- Carries the running belt of a small conveyor between its end drums.
- Two in line cover a length of 2,200 mm.
- Datum: the drums' top line, where the belt's underside runs. The bed's surface must lie level with it.
- Rails stand on both sides, their inner faces 410 mm apart. Each has a slot for M6 nuts, centred 17.3 mm below the datum.
- The belt is 400 mm wide and slides at about 10 m/min.
- Load: aluminium discs, 160 mm across and 0.54 kg each.
- The surface must not shed paint or rust onto the belt.
- 100 a year.

A belt rubs its support all day, so any coating would wear through. Bare 304 stainless sheet avoids that and needs no finishing after the brake.

The sheet is 2 mm thick and bent into an upside-down channel, 410 mm wide, that fits between the rails. One disc, carried by a strip only as long as the disc itself, makes it sag about 0.4 mm, which the belt doesn't notice.

The side flanges reach 32 mm down and lie flat on the rails. Each has two 6.6 mm holes, 880 mm apart and 17.3 mm below the top, so the screws meet the slots without shims. The holes leave the screws 0.3 mm of play up and down, so each bed is set level with the drums by a straightedge before they are tightened. Each bed is 1,098 mm long, which leaves 2 mm between the two. The rounded bends lie outside the belt's edges. The top's two cut ends lie under the belt, though, and it would scrape over square edges, so their upper edges are rounded to 0.5 mm. That is more than the holes' 0.3 mm of play, so a bed that sits a little high still meets the belt with a curve. Where the two beds meet, one could sit 0.3 mm high and the other 0.3 mm low, a step of 0.6 mm, which is more than the rounding. The straightedge is therefore laid across that joint too. The rounding is done on the flat sheet, before it is bent, and so runs on round the bends and down the flanges.

The model, in OpenSCAD:

```openscad
// Slider bed.

$fn = 96;
eps = 0.1;

CLEAR = 6.6;  // M6

CELL = 40;
RAIL_Y = 225;
DRUM_D = 74.6;
BED_T = 2;
BED_LENGTH = 1098;
BED_SCREWS = [-440, 440];
BED_ROUND = 0.5;  // on the upper edges of the two cut ends, which the belt runs over
BED_HALF = RAIL_Y - CELL / 2;
BED_DROP = DRUM_D / 2 - CELL / 2;
BED_DEPTH = 32;
BEND_IN = BED_T;  // inside radius of one thickness
BEND_OUT = BEND_IN + BED_T;

// Places children on the two bend axes and again below the flange edges
module at_bends() {
    for (x = [-1, 1], y = [-BEND_OUT, -BED_DEPTH - BEND_OUT])
        translate([x * (BED_HALF - BEND_OUT), y]) children();
}

// A round bar along z with both end edges rounded
module rounded_bar(r, length, round) {
    rotate_extrude()
        polygon(concat(
            [[0, -length / 2]],
            [for (a = [-90:7.5:0]) [r - round + round * cos(a), -length / 2 + round + round * sin(a)]],
            [for (a = [0:7.5:90]) [r - round + round * cos(a), length / 2 - round + round * sin(a)]],
            [[0, length / 2]]
        ));
}

module sheet() {
    difference() {
        // The rounding follows each end edge round the bends and down the flanges
        hull() at_bends() rounded_bar(BEND_OUT, BED_LENGTH, BED_ROUND);

        // Inside of the channel
        linear_extrude(BED_LENGTH + 2 * eps, center = true)
            hull() at_bends() circle(BEND_IN);

        // Lower edges of the flanges
        translate([-BED_HALF - 1, -BED_DEPTH - 20, -BED_LENGTH / 2 - 1])
            cube([2 * BED_HALF + 2, 20, BED_LENGTH + 2]);
    }
}

difference() {
    sheet();

    // rail screws
    for (z = BED_SCREWS)
        translate([0, -BED_DROP, z])
            rotate([0, 90, 0])
                cylinder(d = CLEAR, h = 2 * BED_HALF + 2 * eps, center = true);
}
```
